We need the removable floor of a bench-top electroblotter's base; 300 a year. It closes the underside, carries the unit on its feet and gives access to wiring and hose fittings.

Datum: the middle of the electrode above, y to the rear. The shell's opening is 181 x 232 mm with 6.5 mm corners, centred at (0, 6). It is 3 mm deep and backed by a step 1.1 mm wide. Four pillars of 12 mm diameter end level with that step at (±70, -64) and (±70, 76), each with an M3 thread 8 mm deep. Four adhesive feet, 12 mm across and 2 mm high, go underneath at (±74, -94) and (±74, 106).

The feet carry about 40 N in all, which an uneven bench may put on two of them. Water or buffer that gets inside must run out instead of collecting under the wiring.

The floor has to fill a 3 mm deep opening, so it is one flat 3 mm PVC sheet, milled to outline. PVC stands splashes of buffer and insulates.

At 180 x 231 mm it has 0.5 mm of play all round. The pillars, not the narrow step, locate and hold it.

A foot may carry 20 N, 30 mm from the nearest pillar. Over a 30 mm wide strip, less the screw's 6.8 mm sink, that bends the sheet with 20 x 30 x 6 / (23 x 3²) = 17 MPa, well within PVC's strength even without help from the step.

Four 3.4 mm holes take M3 countersunk screws. Their 6.8 mm sinks keep the heads flush, as only 2 mm separates the plate from the bench. Two 4 mm drains on the centre line, one near each end, let liquid out.

The model, in build123d:

```python
"""Bottom plate. The origin lies plumb below the electrode's middle, on the plate's underside; z points up."""

from build123d import *

SHELL_Y = 6
BASE_W = 184
BASE_L = 235
BOTTOM_T = 3
DRAIN_D = 4
REBATE_W, REBATE_L, REBATE_R, BOTTOM_PLAY = BASE_W - 3, BASE_L - 3, 6.5, 0.5
FEET = [(x, SHELL_Y + y) for y in (-100, 100) for x in (-74, 74)]
DRAINS = [(0, y) for _, y in FEET[::2]]
PILLARS = [(x, SHELL_Y + y) for y in (-70, 70) for x in (-70, 70)]
M3_HOLE = 3.4
M3_SINK = 6.8
FLIP = (180, 0, 0)

with BuildPart() as plate:
    with BuildSketch():
        with Locations((0, SHELL_Y)):
            RectangleRounded(REBATE_W - 2 * BOTTOM_PLAY, REBATE_L - 2 * BOTTOM_PLAY, REBATE_R)
        with Locations(DRAINS):
            Circle(DRAIN_D / 2, mode=Mode.SUBTRACT)
    extrude(amount=BOTTOM_T)
    with Locations([Location((x, y, 0), FLIP) for x, y in PILLARS]):
        CounterSinkHole(M3_HOLE / 2, M3_SINK / 2, counter_sink_angle=90)

result = plate.part
```
